A strip of light runs down the flank of each white pillar on a serving robot. You design the lit window for the right flank: two per robot, 4,000 a year.

Datum: robot's centre, floor at z 0, front toward −y. The flank is a 3 mm wall at x −106, flaring to −130 at the window's foot and −111 at its top. Its opening runs from z 398 to 972. The front edge lies at y −243 for most of the height, and falls back to about −222 at the foot and −232 at the top. To the rear the opening has no edge: it runs out at the flank's own back edge, near y −229 at mid-height, −218 at the foot and −227 at the top.

Inside, an LED strip from z 470 to 950 sits about 14 mm behind the wall. The window must look flush, hide the single LEDs and survive daily wiping. It is fitted from inside the pillar.

The window has to follow a flaring wall and step behind it, which a strip cut from sheet can't do. It is injection moulded in opal polycarbonate, which scatters the light over the 14 mm in front of the LEDs.

Its outer part repeats the flank's own 3 mm section, so it sits flush. It is about 13 mm wide at mid-height and narrows toward both ends with the opening. I leave 0.3 mm along the front edge and 0.7 mm at each end, because a moulding 573 mm long varies by about a millimetre.

The front edge is the only long one with a wall to hold on to. Behind it a flange 1.5 mm thick laps 4 mm under the pillar and is bonded there, so no screw shadows the light. The piece lies turned by 1.5 degrees in its mould, which gives edges and flange their draft.

CAD program (CadQuery, mm):

```python
"""Right diffuser."""

import math
import cadquery as cq

BODY_OVAL = (253, 277, 560, 200, 440)
WALL = 3                    # the mouldings
SILL_BOTTOM = 322
SILL_TOP = 354
RAIL_BOTTOM = 1010
BAND_BOTTOM = 1037
WAIST, FRAME_BACK, WINDOW_EDGE_R = -11, -32, 14
BAND_OUT = 5.5
SKIN = [(0, SILL_BOTTOM), (0, 385, 500), (WAIST, 510, 1200), (WAIST, 1004, 40), (7.5, 1028, 6), (BAND_OUT, BAND_BOTTOM)]
PILLAR_HALF = 106
WINDOW = [(300, RAIL_BOTTOM), (119, RAIL_BOTTOM, 30), (PILLAR_HALF, 945, 300), (PILLAR_HALF, 485, 400), (142, SILL_TOP, 42), (300, SILL_TOP)]
DIFFUSER = [(205, 330), (243, 480, 150), (243, 950, 25), (205, 1030)]       # in y and z
DIFFUSER_Z = (398, 972)
DIFFUSER_PLAY, DIFFUSER_END_PLAY, DIFFUSER_LAP, DIFFUSER_FLANGE = 0.3, 0.7, 4, 1.5
DOOR_Y = 223


def sin(a):
    return math.sin(math.radians(a))


def cos(a):
    return math.cos(math.radians(a))


def tan(a):
    return math.tan(math.radians(a))


def front_corner(a, b, flank, corner, end):
    """The centre and radius of the corner arc of a three-radius oval, at the front left."""
    d, p, q = math.hypot(flank - a, end - b), flank - corner, end - corner
    t = math.degrees(math.atan2(b - end, flank - a) + math.acos((p * p + d * d - q * q) / (2 * p * d)))
    return a - flank + p * cos(t), -p * sin(t), corner


CORNER_X, CORNER_Y, CORNER_R = front_corner(*BODY_OVAL)


def offset_of(p):
    """How far a point stands outside the body's corner arc."""
    return math.hypot(p.x - CORNER_X, p.y - CORNER_Y) - CORNER_R


def rounded(plane, points):
    """A closed line through (x, y, radius) corners, the first of them sharp."""
    spots = [cq.Vector(p[0], p[1]) for p in points]
    line = plane.moveTo(*points[0][:2])
    for k in range(1, len(points)):
        p = spots[k]
        r = points[k][2] if len(points[k]) > 2 else 0
        if r:
            a, b = (spots[k - 1] - p).normalized(), (spots[(k + 1) % len(spots)] - p).normalized()
            half = math.degrees(a.getAngle(b)) / 2
            run = [p + a * (r / tan(half)), p + (a + b).normalized() * (r / sin(half) - r), p + b * (r / tan(half))]
            first, middle, last = [(v.x, v.y) for v in run]
            line = line.lineTo(*first).threePointArc(middle, last)
        else:
            line = line.lineTo(p.x, p.y)
    return line.close()


def inset(points, by, closed=False):
    """The same line, moved to its left."""
    out, last = [], len(points) - 1
    for k, p in enumerate(points):
        here = cq.Vector(p[0], p[1])
        before, after = points[k - 1], points[(k + 1) % len(points)]
        a = (here - cq.Vector(before[0], before[1])).normalized()
        b = (cq.Vector(after[0], after[1]) - here).normalized()
        if not closed:
            a, b = (b, b) if k == 0 else (a, a) if k == last else (a, b)
        moved = here + cq.Vector(-(a + b).y, (a + b).x) * (by / (1 + a.dot(b)))
        r = p[2] if len(p) > 2 else 0
        out.append((moved.x, moved.y, max(r - math.copysign(1, a.cross(b).z) * by, 0) if r else 0))
    return out


def run_to(points, first, last):
    """The line with its first and last leg run on to these heights."""
    def meet(p, q, z):
        return (p[0] + (q[0] - p[0]) * (z - p[1]) / (q[1] - p[1]), z)
    return [meet(points[0], points[1], first), *points[1:-1], meet(points[-1], points[-2], last)]


def frame_body(wall, end, start=281):
    """The skin between two angles with its window and the window's rounded edge, or the room that lies a wall inside it."""
    line = run_to(inset(SKIN, wall), SILL_BOTTOM - wall, BAND_BOTTOM + wall)
    back = FRAME_BACK - wall
    profile = [(CORNER_R + p[0], *p[1:]) for p in [*line, (back, line[-1][1]), (back, line[0][1])]]
    radial = cq.Plane(origin=(CORNER_X, CORNER_Y, 0), xDir=(cos(start), sin(start), 0), normal=(sin(start), -cos(start), 0))
    skin = rounded(cq.Workplane(radial), profile).revolve(end - start, (0, 0, 0), (0, 1, 0))

    # the window widens toward the front
    opening = inset(WINDOW, -wall, True)
    near, far, draft = -90, 70, -2
    window = rounded(cq.Workplane("XZ").workplane(offset=DOOR_Y + near), inset(opening, near * tan(draft), True))
    window = rounded(window.workplane(offset=far - near), inset(opening, far * tan(draft), True)).loft(ruled=True)
    hole = window.val()

    def on_window_edge(e):
        spots = [e.positionAt(t) for t in (0, 0.5, 1)]
        return (min(offset_of(p) for p in spots) > FRAME_BACK + 7
                and cq.Vertex.makeVertex(*spots[1].toTuple()).distance(hole) < 0.01)

    return skin.cut(window).edges().filter(on_window_edge).fillet(WINDOW_EDGE_R - wall)


def diffuser_cut(gap=0, end_gap=0):
    bottom, top = DIFFUSER_Z[0] + end_gap, DIFFUSER_Z[1] - end_gap
    slope = 30 * tan(6)
    ends = (
        cq.Workplane("YZ")
        .polyline([
            (-DOOR_Y - 30, bottom + slope),
            (-DOOR_Y + 30, bottom - slope),
            (-DOOR_Y + 30, top + slope),
            (-DOOR_Y - 30, top - slope),
        ])
        .close()
        .extrude(200)
    )
    outline = inset([(-y, z, *r) for y, z, *r in DIFFUSER][::-1], gap, True)
    return rounded(cq.Workplane("YZ").workplane(offset=95), outline).extrude(150 - 95).intersect(ends)


def make_left_diffuser():
    """A flange behind its long edge is bonded inside the pillar."""
    room = frame_body(WALL, 336)
    flange = (
        room.intersect(diffuser_cut(-DIFFUSER_LAP, DIFFUSER_END_PLAY))
        .cut(frame_body(WALL + DIFFUSER_FLANGE, 337))
        .cut(diffuser_cut(DIFFUSER_FLANGE + DIFFUSER_PLAY))
    )
    strip = frame_body(0, 335).intersect(diffuser_cut(DIFFUSER_PLAY, DIFFUSER_END_PLAY)).cut(room)
    return flange.union(strip)


result = make_left_diffuser().mirror("YZ")
```
